- Shuts the open end of a gantry's hollow beam against chips and coolant, and gives it a tidy face.
- The beam is a 160 mm square tube with 12 mm outer corner radii. Its axis is the datum.
- A 10 mm steel plate is welded into the tube, flush with its end. It has a 30 mm hole in the middle, which must be covered.
- The same plate has four M6 threads, 55 mm from the datum both ways.
- Nothing may stand out past the tube's sides.
- No load.
- Each beam has two ends, so 200 a year.

The plate inside the tube already stiffens the end, so the cap only has to cover. I cut it by laser from 2 mm DC01 sheet and powder-coat it.

It takes the tube's own outline, 160 mm square with 12 mm corners, so that no edge stands out. It rests on both the tube's rim and the inner plate, and stays flat under its screws. Four 6.6 mm holes match the threads. M6 x 10 screws then reach 8 mm into the 10 mm plate without coming out behind it. A folded rim would add a bend on each side and close nothing more.

CAD program (CadQuery, mm):

```python
"""End cap."""

import cadquery as cq

CLEARANCE = {3: 3.4, 4: 4.5, 5: 5.5, 6: 6.6, 8: 9, 10: 11}

TUBE_R = 12
BEAM = 160
CAP_T, CAP_SCREWS = 2, 110

result = (
    cq.Workplane("XY")
    .rect(BEAM, BEAM)
    .extrude(CAP_T)
    .edges("|Z")
    .fillet(TUBE_R)
    .faces(">Z")
    .workplane()
    .rarray(CAP_SCREWS, CAP_SCREWS, 2, 2)
    .hole(CLEARANCE[6])
)
```
